In a twin-wire welding torch, the leading wire's neck carries 300 A to the contact tip and brings the cooling water back. Please design its outer tube; 300 a year.

Put the datum at the centre of the upper end, with the tube leaving straight down. That end enters a 16.1 mm socket, 10 mm deep. The lower end lies 286 mm below and 50 mm to the side, pointing 19.5° off the vertical, toward that side. A spigot of 12.9 mm, 5 mm long, enters it. Both joints carry the current and must not leak. A 6 mm tube for wire and gas runs down the middle, with a 2.5 mm water pipe beside it; both are bent beforehand and slide in. Insulating sleeves go over the outside. Water arrives at 4 bar.

Current and heat call for copper, and the two sockets for a 16 mm tube with a 1.5 mm wall. Its section is 68 mm², so 300 A makes 4.4 A/mm², easy with water inside. Around the inner tubes about 100 mm² remain for the returning water.

The main choice is the bend. I make a single one of 19.5°, at 120 mm radius on the centreline, with straights of 124 mm above and 129 mm below. That radius is 7.5 times the diameter, so the tube stays round and the pre-bent inner tubes can slide through. A tight elbow would flatten the bore in the plane of the bend, and the inner tubes could jam there. The water pipe, which has only 0.05 mm to the wall, lies square to that plane, where a bend widens the bore.

The tube is bent from drawn stock and cut square. It has no holes or flanges; both ends are soldered.

The part in build123d (millimetres):

```python
"""Lead neck. The centre of its upper end, the brief's datum, lies at (36, 49, 35); the tube leaves toward -Z and bends toward -X."""

from math import cos, radians
from typing import NamedTuple
from build123d import *

X = Vector(1, 0, 0)
Z = Vector(0, 0, 1)


def point(place, *p):
    return (place * Pos(Vector(*p))).position


GUN_Y = 49
GUN_X = 9
GUN_PITCH = 54
NECK_D, NECK_KNEE, NECK_R, NECK_BEND, NECK_TOE, NOZZLE_DROP, NECK_END = 16, -110, 120, 15, 4.5, 108, -60
NECK_TOP = 35
TIP_HOLDER_LONG = 26
NOZZLE_AT = Pos(GUN_X, GUN_Y, NECK_KNEE) * Rot(0, NECK_BEND, 0) * Pos(0, 0, -NOZZLE_DROP)
GUNS = {"lead": 1, "trail": -1}


def gun_x(gun):
    return GUN_X + GUNS[gun] * GUN_PITCH / 2


def neck_angle(gun):
    return NECK_BEND + GUNS[gun] * NECK_TOE


def neck_at(gun, level):
    """The neck's lower leg where it crosses a level of the nozzle; z points up the leg."""
    knee = Pos(gun_x(gun), GUN_Y, NECK_KNEE) * Rot(0, neck_angle(gun), 0)
    return knee * Pos(0, 0, (level - (NOZZLE_AT.inverse() * knee).position.Z) / cos(radians(NECK_TOE)))


class Pipe(NamedTuple):
    """A tube along a neck, aside of its plane: from a level of the torch to so far above the contact tip's seat."""
    d: float
    wall: float
    aside: float
    top: float
    end: float


NECK = Pipe(NECK_D, 1.5, 0, NECK_TOP, TIP_HOLDER_LONG)


def pipe_start(gun, pipe):
    return Vector(gun_x(gun), GUN_Y + pipe.aside, pipe.top)


gun = "lead"
pipe = NECK

start = pipe_start(gun, pipe)
with BuildPart() as part:
    with BuildLine():
        FilletPolyline(start, (start.X, start.Y, NECK_KNEE), point(neck_at(gun, NECK_END), 0, pipe.aside, pipe.end), radius=NECK_R)
    with BuildSketch(Plane(start, X, Z)):
        Circle(pipe.d / 2)
        Circle(pipe.d / 2 - pipe.wall, mode=Mode.SUBTRACT)
    sweep()

result = part.part
```
